A drone's arm folds at a joint whose two nylon halves, once swung shut, form a round that must be locked by a gloved hand and then carry 59 N m of bending. From the meeting face outward, the round is 46.6 mm across, with a split external thread (5 mm pitch, 49.7 mm over its crests, three turns from 16 mm on), and from 37 to 53 mm it tapers to 44 mm; a plain 41 mm barrel runs on beyond it, a lug blocks the first 11 mm (the fillet at its foot runs on to 13 mm), and rivet heads at 105 mm end the room for the lock when it is drawn back clear of the joint. It sees dust, spray and wear over many foldings, 12,000 are needed a year, and our moulds can't form a full thread.

One ring does everything: it slides back on the barrel to free the joint, then screws over both halves and wedges them together.

It is 50 mm long, so that it fits between the tips at 53 mm and the rivets at 105 mm. The first 23 mm of its bore carry the thread and its relief. Then comes a cone that matches the taper, with 0.03 mm of grip on the radius, and last a 41.4 mm guide for the barrel. The cone leans 4.6 degrees, so friction holds it without a catch. It runs on 8 mm past the tips, and as the nylon wears the collar just turns further.

The blank is moulded in PA6-GF30, because 12,000 a year pay for a tool. The thread and a 6 mm relief behind it are cut on the lathe. The wall over that relief is about 2 mm. Twenty-four ribs outside, 57 mm across, give a glove its hold.

The part in CadQuery (millimetres):

```python
"""Collar. Screwed home, its cone wedges the tongue onto the barrel. Its thread is cut on the lathe, in place of an unscrewing core. z = 0 is its threaded end, 15 mm from the joint's meeting face when locked; z runs outward along the arm"""

import math
import cadquery as cq

DRAFT = 0.6
LEAD_IN = 0.8  # at the mouth of a moulded bore
BARREL_D = 41
TONGUE_OUT = 23.3
TONGUE_TIP = 22
TONGUE_CONE = 37
TONGUE_LENGTH = 53
THREAD_D, THREAD_PITCH, THREAD_FIRST, THREAD_TURNS = 50, 5, 16, 3
THREAD_CREST, THREAD_FLANK, THREAD_PLAY, THREAD_RELIEF = 1.4, 30, 0.25, 6
COLLAR_LOCKED = 15
COLLAR_LENGTH = 50
COLLAR_THREAD = 23
COLLAR_FLUTES = 24
COLLAR_CONE, COLLAR_GRIP, COLLAR_PLAY = 46, 0.03, 0.2  # its cone runs 8 past the tips, and is drawn into them; 4 of travel are left to take up 0.65 across


def widened(d, depth, draft=DRAFT):
    return d + 2 * depth * math.tan(math.radians(draft))


def lead_in(d):
    """The chamfer at the mouth of a bore that runs up from z = 0."""
    return cq.Workplane(obj=cq.Solid.makeCone(d / 2 + LEAD_IN, d / 2 - LEAD_IN, 2 * LEAD_IN))


def turned(profile):
    """Revolves (radius, z) about the z axis."""
    return cq.Workplane("XZ").polyline(profile).close().revolve(360, (0, 0, 0), (0, 1, 0))


def flutes(count, radius, width, length):
    flute = cq.Solid.makeCone(width / 2, width / 2 - 0.025 * length, length)
    return cq.Workplane("XY").polarArray(radius, 0, 360, count).eachpoint(lambda loc: flute.moved(loc))


def thread_ridge(crest, root, width, turns):
    """A right-hand ridge about z, between two radii and so wide at its crest. It starts on +x, at z = 0."""
    foot = width / 2 + (crest - root) * math.tan(math.radians(THREAD_FLANK))
    helix = cq.Wire.makeHelix(THREAD_PITCH, turns * THREAD_PITCH, crest)
    return (
        cq.Workplane("XZ")
        .polyline([(root, -foot), (crest, -width / 2), (crest, width / 2), (root, foot)])
        .close()
        .sweep(cq.Workplane(obj=helix), isFrenet=True)
    )


def cone(z):
    return TONGUE_OUT - COLLAR_GRIP + (TONGUE_TIP - TONGUE_OUT) * (z + COLLAR_LOCKED - TONGUE_CONE) / (TONGUE_LENGTH - TONGUE_CONE)


COLLAR_BORE, GROOVE_D, GROOVE_TIP = 2 * (TONGUE_OUT + THREAD_PLAY), THREAD_D + 0.2, THREAD_CREST + 0.1

guide = BARREL_D / 2 + COLLAR_PLAY
mouth = widened(COLLAR_BORE, COLLAR_THREAD)

collar = turned([(0, 0), (27.6, 0), (27.1, 30), (25.4, 37), (23.8, COLLAR_LENGTH - 1), (22.8, COLLAR_LENGTH), (0, COLLAR_LENGTH)])
collar = collar.union(flutes(COLLAR_FLUTES, 26.7, 3.8, 29))
bore = turned([
    (0, 0),
    (mouth / 2, 0),
    (COLLAR_BORE / 2, COLLAR_THREAD),
    (cone(COLLAR_THREAD), COLLAR_THREAD),
    (cone(COLLAR_CONE), COLLAR_CONE),
    (guide + 0.1, COLLAR_CONE + 1),
    (guide, COLLAR_LENGTH),
    (0, COLLAR_LENGTH),
])
collar = collar.cut(bore).cut(lead_in(mouth))

groove = thread_ridge(GROOVE_D / 2, TONGUE_OUT, GROOVE_TIP, 1)
for k in range(-1, THREAD_TURNS):
    collar = collar.cut(groove.translate((0, 0, THREAD_FIRST - COLLAR_LOCKED + k * THREAD_PITCH)))
last = thread_ridge(GROOVE_D / 2, TONGUE_OUT, GROOVE_TIP, 0.6)
collar = collar.cut(last.translate((0, 0, THREAD_FIRST - COLLAR_LOCKED + THREAD_TURNS * THREAD_PITCH)))

relief = (
    cq.Workplane("XY", origin=(0, 0, COLLAR_THREAD - THREAD_RELIEF))
    .circle((GROOVE_D + 0.2) / 2)
    .extrude(THREAD_RELIEF)
)
collar = collar.cut(relief)

result = collar
```
